A vacuum unit for suction cups rides on top of a robot's forearm and needs something to hold it there.

Positions are from the middle of the forearm's pad, y along the arm.
- Pad: flat, 36 mm wide and 64 mm long, with two M4 threads at y = ±22.
- Vacuum unit: 190 g, 30 mm wide, centred over the pad. It has no fixing underneath. Its left side has two M4 threads at y = ±20, 28 mm above its underside.
- The unit's right side, front and rear stay free for cable, display and tubes.
- The arm's moves can load the unit with five times its weight.
- Workshop air, indoors.
- 100 a year; no press tool.

Only the unit's left side has threads, so an angle is enough: a floor on the pad and one upright flange. It is laser-cut from 2 mm DC01, bent once, tumbled to take off the sharp edges, and zinc-plated.

The floor is 34 mm wide and 64 long, the pad's length. The flange's inner face lies 15 mm from the middle, against the unit's side, and stands 44 mm high.

I put the flange's holes 34 mm above the pad. The unit then hangs 6 mm above it, clear of the 2 mm floor, the bend's inside radius and the 2.2 mm button heads that hold the floor down. All four holes are 4.5 mm.

Five times 190 g at 34 mm is 0.32 N·m. On a section of 64 by 2 mm that gives about 7 MPa, so a second flange or a rib would add nothing.

The model, in FreeCAD:

```python
"""Valve bracket."""

import math
import FreeCAD as App
import Part
from FreeCAD import Vector

CLEAR = {3: 3.4, 4: 4.5, 5: 5.5, 6: 6.6, 8: 9.0, 10: 11.0, 12: 13.5}  # ISO 273 medium
VALVE_PAD = (36, 64)
VALVE_SCREWS = (-22, 22)
BRACKET_T = 2
VALVE_BRACKET_H = 44
EJECTOR = (30, 52)
EJECTOR_SCREWS = [(-20, 34), (20, 34)]


def folded(width, length, height, t):
    """Outside sizes; the side at -x is folded up."""
    c = 2 * t
    x0, x1, y0 = -width / 2, width / 2, -length / 2
    mid = [Vector(x0 + c - r * math.sqrt(0.5), y0, c - r * math.sqrt(0.5)) for r in (c, t)]
    base = Part.makePolygon([Vector(x0 + c, y0, 0), Vector(x1, y0, 0), Vector(x1, y0, t), Vector(x0 + c, y0, t)])
    inner = Part.Arc(Vector(x0 + c, y0, t), mid[1], Vector(x0 + t, y0, c)).toShape()
    flange = Part.makePolygon([Vector(x0 + t, y0, c), Vector(x0 + t, y0, height), Vector(x0, y0, height), Vector(x0, y0, c)])
    outer = Part.Arc(Vector(x0, y0, c), mid[0], Vector(x0 + c, y0, 0)).toShape()
    outline = Part.Wire(base.Edges + [inner] + flange.Edges + [outer])
    return Part.Face(outline).extrude(Vector(0, length, 0))


width = EJECTOR[0] + 2 * BRACKET_T
bracket = folded(width, VALVE_PAD[1], VALVE_BRACKET_H, BRACKET_T)

holes = [Part.makeCylinder(CLEAR[4] / 2, BRACKET_T + 2, Vector(0, y, -1)) for y in VALVE_SCREWS]
holes += [Part.makeCylinder(CLEAR[4] / 2, BRACKET_T + 2, Vector(-width / 2 - 1, y, z), Vector(1, 0, 0)) for y, z in EJECTOR_SCREWS]

result = bracket.cut(holes)
Part.show(result)
```
